The steered right front wheel of a 330 kg robot chassis needs a knuckle. Take the kingpin's axis at axle height as zero, x rearward, y outward. The kingpin is a hardened 16 mm pin in a jaw whose faces are 52.2 mm apart, centred on zero. The wheel's stub axle has a 50 mm flange with a 16 x 4 mm pilot and four M6 screws on a 38 mm circle; the flange sits at y = 26. A tie rod's M10 ball stud points down at x = -128, y = 12, its ball at z = 5 and its seat 18 below. The tie rod brings up to 3,600 N along y. The tyre's side is at y = 31 there. 150 a year, in road dirt.

One piece of C45 carries both the wheel and the steering force, so there is no bolted joint between arm and body to work loose. The stub axle's screws and the ball stud's nut still can: the screws get thread locker, and the nut is a lock nut. It is milled from bar in three set-ups; a forging would need dies that 150 a year do not repay.

The body is 50 mm high. With two flanged plain bushes, whose flanges are 1 mm thick, it fills the jaw with 0.2 mm of play. The bushes press into an 18 mm bore. The outer face takes the stub axle's pilot in a 16 mm bore, and its four M6 threads pass beside the kingpin.

The steering arm is 12 mm thick and lies along the bottom, so its top at z = -13 is the ball stud's seat. It is 22 mm wide at the tip, which leaves about 8 mm to the tyre, and widens toward the body. At x = -39 it is 32 mm wide: 3,600 x 89 = 320 N m gives 160 MPa in bending. The ball sits 24 mm above the arm's middle, which adds about 72 MPa of shear from twisting. The arm's top meets the body's wall at x = -25. There the arm is 36 mm wide, and 3,600 x 103 = 371 N m gives 143 MPa; a sharp corner can more than double that, past the 250 MPa or so that milled C45 bears for good. A 3 mm radius is too small: taken as a stepped flat bar in tension, the corner still has a notch factor of about 2, which makes 286 MPa. So the radius is 8 mm, with a factor of about 1.5. At its foot, x = -33, the arm is 33.5 mm wide: 3,600 x 95 = 342 N m gives 152 MPa, and the notch raises that to about 230. A ball-nosed cutter 16 mm across leaves this radius. Zinc flake keeps off rust.

CAD program (FreeCAD, mm):

```python
"""Right knuckle. The origin is on the kingpin, at the axle's height; the face for the stub axle looks to +y."""

import math

import FreeCAD as App
import Part
from FreeCAD import Vector

LEFT = -1
RIGHT = 1
SIDES = (LEFT, RIGHT)
LEAD_IN = 0.5
STUB_D = 50
STUB_PILOT = (16, 4)
STUB_PCD = 38
KING_BUSH = (16, 18, 12, 24, 1)
KNUCKLE_H, KNUCKLE_R, KNUCKLE_FACE, STEER_ARM, STEER_ARM_T = 50, 15, 26, (128, 12), 12  # the arm's reach forward and outward
ARM_ROOT_R = 8  # between the arm's top and the body's wall, against fatigue
Y, Z = Vector(0, 1, 0), Vector(0, 0, 1)


def outline(z, *corners):
    """A polygon at height z; a third number on a corner is its radius."""
    points = [Vector(c[0], c[1], z) for c in corners]
    ends, arcs = [], []
    for i, corner in enumerate(corners):
        p = points[i]
        if len(corner) == 3:
            radius = corner[2]
            u = (points[i - 1] - p).normalize()
            v = (points[(i + 1) % len(points)] - p).normalize()
            angle = u.getAngle(v) / 2
            setback = radius / math.tan(angle)
            start, end = p + u * setback, p + v * setback
            middle = p + (u + v).normalize() * (radius / math.sin(angle) - radius)
            ends.append((start, end))
            arcs.append(Part.Arc(start, middle, end).toShape())
        else:
            ends.append((p, p))
            arcs.append(None)
    edges = []
    for i, arc in enumerate(arcs):
        edges.append(Part.LineSegment(ends[i - 1][1], ends[i][0]).toShape())
        if arc:
            edges.append(arc)
    return Part.Face(Part.Wire(edges))


def drill(point, z, diameter, depth):
    """A hole that goes in against z."""
    return Part.makeCylinder(diameter / 2, depth, point, z * -1)


def lead_in(point, z, diameter):
    """Chamfers the mouth of a hole."""
    return Part.makeCone(diameter / 2 + LEAD_IN, diameter / 2 - LEAD_IN, 2 * LEAD_IN, point, z * -1)


def blind(point, z, diameter, depth, core):
    """A blind hole that ends in the point of the drill; core is the tap drill under a thread."""
    tip = core / 2
    return [
        drill(point, z, diameter, depth),
        drill(point - z * depth, z, core, 3),
        Part.makeCone(tip, 0, 0.364 * tip, point - z * (depth + 3), z * -1),
    ]


(reach, lean), half = STEER_ARM, STUB_D / 2
block = [(KNUCKLE_R, -KNUCKLE_R, KNUCKLE_R - 3), (half, KNUCKLE_FACE - 12, 10), (half, KNUCKLE_FACE, 2), (-half, KNUCKLE_FACE, 2)]

# what is milled away over the arm; its lower edge is round along the body's wall
arm_top = STEER_ARM_T - KNUCKLE_H / 2
room = outline(arm_top, (-half, 2 * half), (-half, KNUCKLE_FACE - 9, 10), (0, -45), (-reach - half, -45), (-reach - half, 2 * half))
room = room.extrude(Z * KNUCKLE_H)
wall_edges = [e for e in room.Edges if abs(e.CenterOfMass.z - arm_top) < 1e-4 and e.CenterOfMass.x > -half - 1]
room = room.makeFillet(ARM_ROOT_R, wall_edges)

knuckle = outline(
    -KNUCKLE_H / 2,
    *block,
    (-half - 14, lean + 11, 12),
    (-reach - 11, lean + 11, 10),
    (-reach - 11, lean - 11, 10),
    (-KNUCKLE_R, -KNUCKLE_R + 4),
    (0, -KNUCKLE_R),
)
knuckle = knuckle.extrude(Z * KNUCKLE_H).cut(room)

face = Vector(0, KNUCKLE_FACE, 0)
tools = [
    drill(Vector(0, 0, KNUCKLE_H / 2), Z, KING_BUSH[1], KNUCKLE_H),
    drill(Vector(-reach, lean, KNUCKLE_H / 2), Z, 2 * 5.01, KNUCKLE_H),
    drill(face, Y, STUB_PILOT[0], STUB_PILOT[1] + 0.5),
    lead_in(face, Y, STUB_PILOT[0]),
]
tools += [lead_in(Vector(0, 0, s * KNUCKLE_H / 2), Z * s, KING_BUSH[1]) for s in SIDES]
for angle in (45, 135, 225, 315):
    a = math.radians(angle)
    spot = face + Vector(math.cos(a), 0, math.sin(a)) * (STUB_PCD / 2)
    tools += blind(spot, Y, 6, 11, core=5)
for tool in tools:
    knuckle = knuckle.cut(tool)

result = knuckle.removeSplitter()
Part.show(result)
```
